We need the link between a hydraulic cylinder's rod and a sliding pallet fork. The fork has a bar on its back, 100 mm wide (h11) and 15 mm thick, with four M10 threads at 40 mm across and 42 mm up. Measure from that bar's rear face: the rod's axis runs sideways 30 mm behind it, and straight behind, the nearest fixed steel is 72 mm from it. Above or below the axis, the fixed frame comes as near as 35 mm.

The rod pushes with 17.6 kN through a 40 mm washer on one side, and pulls with 10.7 kN by an M16 bolt with the same washer on the other. The bolt is tightened on a sleeve 22 mm across and 121 mm long, which must be free to shift 1.5 mm sideways and 1 mm endways. The fork slides in past end bars that leave no room for this part, so it goes on afterwards. 600 a year.

Since it goes on last, it is screwed, and I don't want screws carrying the thrust. Two lips, 5 mm deep and 9.9 mm thick, straddle the bar in a 100.2 mm channel. One lip takes 17.6 kN over 5 x 60 mm, about 59 MPa. The four M10 screws only resist the turning moment from the 30 mm offset, roughly 3 kN each.

The width follows from the sleeve: 121 mm less 1 mm of end play is 120 mm. The cross hole is 25 mm, so the sleeve has 1.5 mm all round.

The body stands 50 mm behind the bar, enough to surround that hole with 7.5 mm of steel at the back, and the screw heads still clear the fixed frame. At 60 mm high it holds the 11 mm screw holes above and below the cross hole, with 3 mm between them, and stays at least 5 mm clear of the frame above and below.

It is 60 mm square bar in S355, sawn to 120 mm and milled down to 55 mm, lips included. The channel is milled, and the cross hole drilled in a jig.

The part in FreeCAD (millimetres):

```python
"""Rod lug. Screwed on once the fork is in the rails, since it can't pass the end bars."""

import FreeCAD as App
import Part
from FreeCAD import Vector

FORK_W = 120
CYL_X = 45
CARRIER_T, CARRIER_W = 15, 100  # bright flat bar, h11 and unpainted where the lug straddles it
LUG_D, LUG_H, LUG_LIP, LUG_CHANNEL = 50, 60, 5, CARRIER_W + 0.2
LUG_SCREWS = [(y, z) for y in (-20, 20) for z in (-21, 21)]
LUG_SCREW_HOLE = 11
FLOAT, END_PLAY = 1.5, 1
ROD_SLEEVE = (17, 22, FORK_W + END_PLAY)
LUG_HOLE = ROD_SLEEVE[1] + 2 * FLOAT

block = Part.makeBox(LUG_LIP + LUG_D, FORK_W, LUG_H, Vector(-LUG_LIP, -FORK_W / 2, -LUG_H / 2))
channel = Part.makeBox(LUG_LIP, LUG_CHANNEL, LUG_H, Vector(-LUG_LIP, -LUG_CHANNEL / 2, -LUG_H / 2))
rod_hole = Part.makeCylinder(
    LUG_HOLE / 2, FORK_W, Vector(CYL_X - CARRIER_T, -FORK_W / 2, 0), Vector(0, 1, 0)
)
screw_holes = [
    Part.makeCylinder(LUG_SCREW_HOLE / 2, LUG_LIP + LUG_D, Vector(-LUG_LIP, y, z), Vector(1, 0, 0))
    for y, z in LUG_SCREWS
]

lug = block.cut(channel).cut(rod_hole)
for hole in screw_holes:
    lug = lug.cut(hole)

result = lug
Part.show(result)
```
